Each gripper needs a type label that can be printed in our office and read on the robot. It goes on a flat, hard-anodised aluminium face. Measured from the rear edge, screw countersinks leave the face free from 7.4 to 33.1 mm, and it is flat for 18.5 mm to each side of the centreline. The label must not reach a screw hole; the opposite face normally goes against the mounting plate. Expect oil mist, warm plastic dust and wiping with a rag. 1,200 a year, stuck on by hand as the last step.

White PET film with adhesive on its back stands oil and wiping, where paper would soak and tear. It is 0.1 mm thick, so it hardly adds to the height of the face.

I make it a 20 mm square. The free length is 25.7 mm, which leaves 5.7 mm in all for placing it by hand without covering a countersink. Being square, it can be printed for either reading direction. The corners have a 1 mm radius, because a sharp corner is where a rag starts to lift the film. A steel-rule die cuts it from the roll, a cheap tool that suits this number.

The model, in CadQuery:

```python
"""Label."""

import cadquery as cq

LABEL_W = 20
LABEL_R = 1
LABEL_T = 0.1

result = (
    cq.Workplane("XY")
    .rect(LABEL_W, LABEL_W)
    .extrude(LABEL_T)
    .edges("|Z")
    .fillet(LABEL_R)
)
```
